In a small opposed two-stroke twin, the crankshaft is pressed together from pieces. This one joins the two crankpins in the middle.

- The pins lie on opposite sides of the crank's axis, 18.5 mm from it, and parallel to it.
- Each pin's end is hardened steel, 17.085 mm h5, with a 6 mm bore. One enters from above, the other from below.
- A firing stroke asks each joint to hold 146 N m about the pin's own axis, by friction alone.
- The two connecting rods run with their inner faces 8 mm above and below the mid-plane.
- The whole turns in a 70 mm round chamber at up to 6,300 rpm, in hot oil mist.
- 360 a year are needed.

Grip comes from the length of the press fit and the ring of steel round each pin, so I use all the room there is. The web is 15 mm thick, which leaves 0.5 mm to each rod. Its ends are 15 mm in radius and reach 33.5 mm from the axis, inside the 35 mm chamber wall.

The holes are 17 mm H6, so the fit is 0.066 to 0.085 mm tight. Taking each end as a 30 mm ring, the loosest fit presses with about 250 MPa and holds some 240 N m at a friction of 0.15.

The tightest fit stresses the hole's edge to over 800 MPa. That rules out ordinary steel, so I mill the web from 42CrMo4 bar toughened to 1,100 MPa, which yields near 900. The margin is thin, and trial pressings should confirm it.

Both holes are reamed in one set-up, because their spacing and parallelism set how true the crank runs. The web is left bare, as the oil mist protects it.

The part in CadQuery (millimetres):

```python
"""Centre web."""

import cadquery as cq

THROW = 18.5
PIN_END = 17
MID_WEB = (30, 15)

part = (
    cq.Workplane("XY")
    .slot2D(2 * THROW + MID_WEB[0], MID_WEB[0])
    .extrude(MID_WEB[1] / 2, both=True)
    .pushPoints([(THROW, 0), (-THROW, 0)])
    .circle(PIN_END / 2)
    .cutThruAll()
)

result = part
```
